A centrifuge motor on soft rubber mounts needs something that limits its tilt to 2.5° when a tube has been forgotten, and that carries the accelerometer which notices the sway. This part is clamped between the 57 mm motor and a plate by three M4 screws on a 38 mm circle at 60, 180 and 300°; three fixed brackets at 0, 120 and 240° offer windows 12 mm wide and 5.2 mm high in 2 mm sheet, 48 to 50 mm from the axis, and the 24 x 10 mm sensor sits on top at 270°, with two M3 screws 17 mm apart, 40 mm from the axis. The unbalanced rotor pulls with 0.025 x 147² x 0.07 = 38 N, 66 mm above the mounts, so one window takes up to 38 x 66 / (1.5 x 48) = 35 N; 4,000 pieces a year, 5 to 40 °C.

The tilt limit sets the thickness. A 2 mm sheet in a 5.2 mm window has 1.6 mm of play up and down, and with two arms at one end and the third at the other the tilt is 3.2 / (1.5 x 48), or 2.5°. A flat laser-cut blank of galvanised steel does it without a bend.

A 50 mm disc lies under the motor, with a 24 mm hole in the middle. From it three arms taper to 8 mm, leaving 2 mm each side in the windows, more than the 1.6 mm up and down. They end 52 mm out, 2 mm beyond the brackets, and so cannot slip out of them. At the disc's edge an arm is 13 mm wide and sees 35 x 24 / 8.7 = 97 N/mm², which mild steel stands.

A 26 mm wide lobe carries the sensor beside the motor, where it moves with the motor. Its two holes are tapped M3 in the sheet, so no nuts are needed underneath.

The model, in build123d:

```python
"""Sway plate."""

from math import cos, radians, sin
from build123d import *

PLATE_T = 2
MOUNT_R = 19
MOUNT_H = 10
MOUNT_ANGLES = (0, 120, 240)
BRACKET_L = 21
ARM_W = 8
SENSOR, SENSOR_Y, SENSOR_HOLES = (24, 10, 5), -40, 17
MOTOR_PCD = 38


def polar(r, angles):
    return [(r * cos(radians(a)), r * sin(radians(a))) for a in angles]


MOTOR_SCREWS = polar(-MOTOR_PCD / 2, MOUNT_ANGLES)
SENSOR_SCREWS = [(s * SENSOR_HOLES / 2, SENSOR_Y) for s in (-1, 1)]

reach, pad = MOUNT_R + MOUNT_H + BRACKET_L, SENSOR[0] + 2
with BuildPart() as plate:
    with BuildSketch():
        Circle(MOTOR_PCD / 2 + 6)
        with PolarLocations(0, len(MOUNT_ANGLES)):
            Polygon((15, -ARM_W), (reach - 8, -ARM_W / 2), (reach + 2, -ARM_W / 2), (reach + 2, ARM_W / 2), (reach - 8, ARM_W / 2), (15, ARM_W), align=None)
        with Locations((0, SENSOR_Y - SENSOR[1] / 2)):
            RectangleRounded(pad, -SENSOR_Y, 2, align=(Align.CENTER, Align.MIN))
        Circle(12, mode=Mode.SUBTRACT)
        with Locations(*MOTOR_SCREWS):
            Circle(2.15, mode=Mode.SUBTRACT)
        with Locations(*SENSOR_SCREWS):
            Circle(1.5, mode=Mode.SUBTRACT)
    extrude(amount=PLATE_T)

result = plate.part
```
